Each wing of a drone slides onto a 12 × 8 mm carbon tube, and a rib inside the wing must stop that tube if someone pushes it too far, with a shove of up to 100 N. The rib's inboard face stands 391 mm from the aircraft's centre line and the tube ends 0.5 mm short of it, 14 mm aft of the datum; the wing there is hollow from about 49 mm ahead of the datum to 160 mm behind it and at most 18 mm deep. A 10 mm spar crosses 53 mm aft of the datum, swept by 13.5°, three 1 mm servo wires pass about 5 mm ahead of the datum, and 300 ribs are needed a year.

The stop needs solid material in front of the tube's end and a good bond to both skins. The tube's ring has 63 mm², so 100 N presses with 1.6 MPa, which plywood takes across its face. I use 3 mm aircraft plywood, laser-cut to the wing's inner section and sealed.

Everything else keeps away from the stop. The wires have a slot 24 mm long and 7 mm high that ends 13 mm ahead of the tube's axis. The spar's seat begins almost 34 mm behind it.

The laser cuts square to the sheet while the spar runs through at 13.5°, so the seat is 11.2 mm wide for a 10 mm tube and 10.2 mm high. It is open toward the lower skin. A second slot, 20 × 6 mm, lies further aft.

CAD program (CadQuery, mm):

```python
"""Boom rib. Outboard of the boom; it is also the joiner's end stop.

Drawn flat, for the left wing: x runs aft from the datum, y up, and z outboard from the rib's inboard face.
"""

import math
import cadquery as cq

GLUE = 0.15
SEAM = 0.1
PLY = 3
CUT_FIT = 0.2
ROOT_X, ROOT_LE, ROOT_CHORD = 185, -116, 235
TIP_X, TIP_LE, TIP_CHORD = 1143, 190, 118
CHORD_STEPS = (0, 0, 5, 15, 30, 47, 64, 79, 90, 97, 100)
FOIL = {1: (1.1, 3.0, 4.6, 5.4, 4.8, 3.5, 1.8, 0.5, 0.1), -1: (1.1, 2.4, 3.2, 3.5, 3.4, 2.9, 2.4, 1.7, 0.6)}
RIB_X = (300, 391)                           # well inboard of the boom, and beside it
SPAR_Y, SPAR_SWEEP, SPAR_RISE = 50, 13.5, 1  # at the boom; degrees; at the tip
SPARS = ((10, 7, 294, 810), (7.9, 6, 730, 1127.5))  # outside, bore, from x, to x
CAMBER = 0.6  # height of the section's middle
BOOM_X = 379


def fair(points, t):
    """The point at t (0 to 1) on the cubic B-spline over these control points."""
    n = len(points)
    knots = [min(max((i - 3) / (n - 3), 0), 1) for i in range(n + 4)]
    k = min(max(int(t * (n - 3)), 0), n - 4)
    run = list(points[k:k + 4])
    for r in (1, 2, 3):
        for j in range(3, r - 1, -1):
            a = (t - knots[j + k]) / (knots[j + k + 4 - r] - knots[j + k])
            run[j] = tuple(p + (q - p) * a for p, q in zip(run[j - 1], run[j]))
    return run[3]


def foil_row(le, chord, side):
    """Control points of the upper or lower half of a section."""
    heights = (0, *FOIL[side], 0)
    return [(le + chord * s / 100, side * (h * chord / 100 + SEAM)) for s, h in zip(CHORD_STEPS, heights)]


def wing(u, side):
    """The left wing's section at u, from the root (0) to the tip (1)."""
    return foil_row(ROOT_LE + (TIP_LE - ROOT_LE) * u, ROOT_CHORD + (TIP_CHORD - ROOT_CHORD) * u, side)


def span_part(x):
    return (x - ROOT_X) / (TIP_X - ROOT_X)


def on_skin(u, v, side, out):
    """A point that lies `out` outside the skin's inner face; v runs from the leading edge (0) to the trailing edge (1)."""
    points = wing(u, side)
    at = cq.Vector(*fair(points, v))
    along = cq.Vector(*fair(points, v + 1e-4)) - cq.Vector(*fair(points, v - 1e-4))
    return at + cq.Vector(-along.y, along.x).normalized() * (side * out)


def curve(u, side, out, first, last):
    """Points along the skin, and the tangents at both ends."""
    at = lambda k: on_skin(u, first + (last - first) * k / 24, side, out)
    return [at(k) for k in range(25)], [(at(k + 0.01) - at(k - 0.01)) * 50 for k in (0, 24)]


def room(x, out=-GLUE, first=0.015, last=0.94):
    """What the two skins enclose at x, less the bond line: ribs are cut to it."""
    upper, upper_ends = curve(span_part(x), 1, out, first, last)
    lower, lower_ends = curve(span_part(x), -1, out, last, first)
    steps = list(range(25))
    return (
        cq.Workplane("XY")
        .spline(upper, tangents=upper_ends, parameters=steps, scale=False)
        .lineTo(lower[0].x, lower[0].y)
        .spline(lower, tangents=lower_ends, parameters=steps, scale=False)
        .close()
    )


def on_spar(x):
    return cq.Vector(x, SPAR_Y + (x - BOOM_X) * math.tan(math.radians(SPAR_SWEEP)), SPAR_RISE * (x - BOOM_X) / (TIP_X - BOOM_X))


def tube_notch(at, height, width, thick):
    """A seat for a tube, open toward the lower skin where the wing is too thin to close it."""
    x, y = at
    seat = cq.Workplane("XY").center(x, y).slot2D(width, height).extrude(thick)
    opening = cq.Workplane("XY").center(x, y - 15 / 2).rect(0.7 * width, 15).extrude(thick)
    return seat.union(opening)


number = 1
start = -60
end = 138
slots = [(-11, 24, 7), (80, 20, 6)]
thick = PLY

crossing = on_spar(RIB_X[number] + thick / 2)
size = SPARS[0][0]
slant = cq.Vector(1, 0, 0).getAngle(on_spar(TIP_X) - on_spar(BOOM_X))
width = round(size / math.cos(slant) + thick * math.tan(slant) + CUT_FIT, 1)

rib = room(RIB_X[number] + thick).extrude(thick)
rib = rib.intersect(
    cq.Workplane("XY").box(end - start, 40, thick, centered=(False, True, False)).translate((start, 0, 0))
)
rib = rib.cut(tube_notch((crossing.y, crossing.z), size + CUT_FIT, width, thick))
for middle, length, height in slots:
    rib = rib.cut(cq.Workplane("XY").center(middle, CAMBER).slot2D(length, height).extrude(thick))

result = rib
```
